- Underside of a speed controller's housing on a drone's arm. It also fixes the housing to the arm.
- Datum: midway between two M4 threads in the motor mount, at y ±15; x outward along the arm.
- The mount's surface is level, and a step rises from it at x 9.
- A saddle on the arm, at the same height, has M3 threads at (-106, 17) and (-51, -17).
- Housing: open below, from x -141 to -7, 56 mm wide with R4 corners. Long M3 screws come down through it at x -136 and -12, y ±23. Nothing can be held from below once the part is on the arm.
- Leads rise from the tube through an opening from x -99 to -61, 30 mm wide with R8 corners.
- Load: about 0.3 kg of controller, under vibration.
- Rain. 1,200 a year.

Mount and saddle are level with each other, so a flat plate does the job and needs no bend. It is laser-cut from 1.9 mm 5052-H32.

Its outline follows the housing, 134 x 56 mm with R4 corners, so the walls stand on its edge all round. A tongue 42 mm wide runs on to the mount's two M4 screws and ends 2.5 mm before the step. Two more holes, set diagonally, take the saddle's M3 screws, so the plate is held near both ends.

The housing's screws come from above, and no spanner reaches underneath. The four 4.2 mm corner holes are therefore sized for M3 clinch nuts, pressed in from below before the plate goes on the arm. Pulling a screw tight draws its nut further into the sheet.

The 38 x 30 mm opening matches the one in the arm below. Its R8 corners let a rubber edging lie flat round the leads.

The part in CadQuery (millimetres):

```python
"""Controller floor. The origin is where the motor's axis crosses the arm's: the brief's datum lies at x -57, and the mount's surface at z 28."""

import cadquery as cq

CLEAR = {3: 3.4, 4: 4.5, 5: 5.5, 6: 6.6, 8: 8.4}
ESC_X = (-198, -64)
ESC_W = 56
ESC_Z = 28
ESC_T = 1.9
ESC_SCREWS, CLINCH_HOLE = [(x, y) for x in (ESC_X[0] + 5, ESC_X[1] - 5) for y in (-23, 23)], 4.2
ESC_FEET = [(-57, -15), (-57, 15)]
SADDLE_TAPS = [(-163, 17), (-108, -17)]
SLOT_X = (-156, -118)
SLOT_W = 30


def panel(u, v, r):
    return (
        cq.Workplane("XY", origin=(sum(u) / 2, sum(v) / 2, ESC_Z))
        .rect(u[1] - u[0], v[1] - v[0])
        .extrude(ESC_T)
        .edges("|Z")
        .fillet(r)
    )


floor = panel(ESC_X, (-ESC_W / 2, ESC_W / 2), 4)
floor = floor.union(panel((ESC_X[1] - 10, -50.5), (-21, 21), 3))
for points, d in ((ESC_SCREWS, CLINCH_HOLE), (SADDLE_TAPS, CLEAR[3]), (ESC_FEET, CLEAR[4])):
    floor = floor.cut(
        cq.Workplane("XY", origin=(0, 0, ESC_Z)).pushPoints(points).circle(d / 2).extrude(ESC_T)
    )
floor = floor.cut(panel(SLOT_X, (-SLOT_W / 2, SLOT_W / 2), 8))

result = floor
```
